A crossbar with a harness hook at each end hangs from a vertical swivel shaft. This hub joins bar, shaft and a brake disc. Datum: the hub's upper limit, 0.5 mm under a fixed housing; z up.

- Shaft: 20 mm down to z −50, then 16 mm, with an M16 thread from z −77 down for a nut that holds the hub up. A 5 mm pin crosses hub and shaft along y at z −25.
- Crossbar: steel tube, 40 × 40 × 3 mm, along x, from z −38 to −78.
- Brake disc: stainless steel 304, 156 mm across and 4 mm thick, its underside at z −11. It must run square to the shaft. A caliper on the housing pinches it; the shaft turns freely.
- Load: 1,600 N down; 320 N m of tipping if everything hangs on one hook; 70 N m of braking torque.

150 a year, above a patient's head.

Everything hangs on the nut, so the hub is clamped between it and the shaft's step. The bore is 20 mm down to z −50 and 16.5 mm below. The hub ends at z −81: past the start of the thread, so the nut can tighten, and 3 mm below the crossbar, which leaves room for a weld.

S355 welds to the bar with ordinary filler, and to the stainless disc with 309L. With 29.9 mm outside and a 20 mm bore, the hub would see 320,000 / 2,100 = 152 MPa even without the shaft's help. The braking torque runs from crossbar to disc through the hub alone, so the cross pin carries none of it. The pin only turns the shaft with the hub, against the friction of its bearings, so that the nut isn't worked loose.

A turned shoulder, 38 mm across and 5 mm high, sets the disc square before it is welded. The shaft's seat is bored to size and the pin hole drilled only after welding, because the heat would spoil both.

CAD program (CadQuery, mm):

```python
"""Spreader hub."""

import cadquery as cq

EDGE = 0.5  # lead-in chamfer of turned pieces
SWIVEL_D = 20
SPREADER_HUB_D, SPREADER_HUB_L, HUB_SEAT, HUB_HOLE, CROSS_PIN_D, CROSS_PIN_DROP = 30, 81, 50, 16.5, 5, 25
DISC_T = 4
DISC_DROP = 9
DISC_SEAT_D, DISC_SEAT = 38, 5

DISC_BOSS = DISC_DROP + DISC_T / 2

hub_r = (SPREADER_HUB_D - 0.1) / 2
seat_r = DISC_SEAT_D / 2
seat_z = -DISC_BOSS - DISC_SEAT

outside = [
    (hub_r - EDGE, -SPREADER_HUB_L),
    (hub_r, -SPREADER_HUB_L + EDGE),
    (hub_r, seat_z),
    (seat_r - EDGE, seat_z),
    (seat_r, seat_z + EDGE),
    (seat_r, -DISC_BOSS - EDGE),
    (seat_r - EDGE, -DISC_BOSS),
    (hub_r, -DISC_BOSS),
    (hub_r, -EDGE),
    (hub_r - EDGE, 0),
]
inside = [
    (SWIVEL_D / 2 + EDGE, 0),
    (SWIVEL_D / 2, -EDGE),
    (SWIVEL_D / 2, -HUB_SEAT),
    (HUB_HOLE / 2, -HUB_SEAT),
    (HUB_HOLE / 2, -SPREADER_HUB_L + EDGE),
    (HUB_HOLE / 2 + EDGE, -SPREADER_HUB_L),
]

cross_hole = (
    cq.Workplane("XZ", origin=(0, 0, -CROSS_PIN_DROP))
    .circle(CROSS_PIN_D / 2)
    .extrude(SPREADER_HUB_D / 2, both=True)
)

hub = (
    cq.Workplane("XZ")
    .polyline(outside + inside)
    .close()
    .revolve(360, (0, 0, 0), (0, 1, 0))
    .cut(cross_hole)
)

result = hub
```
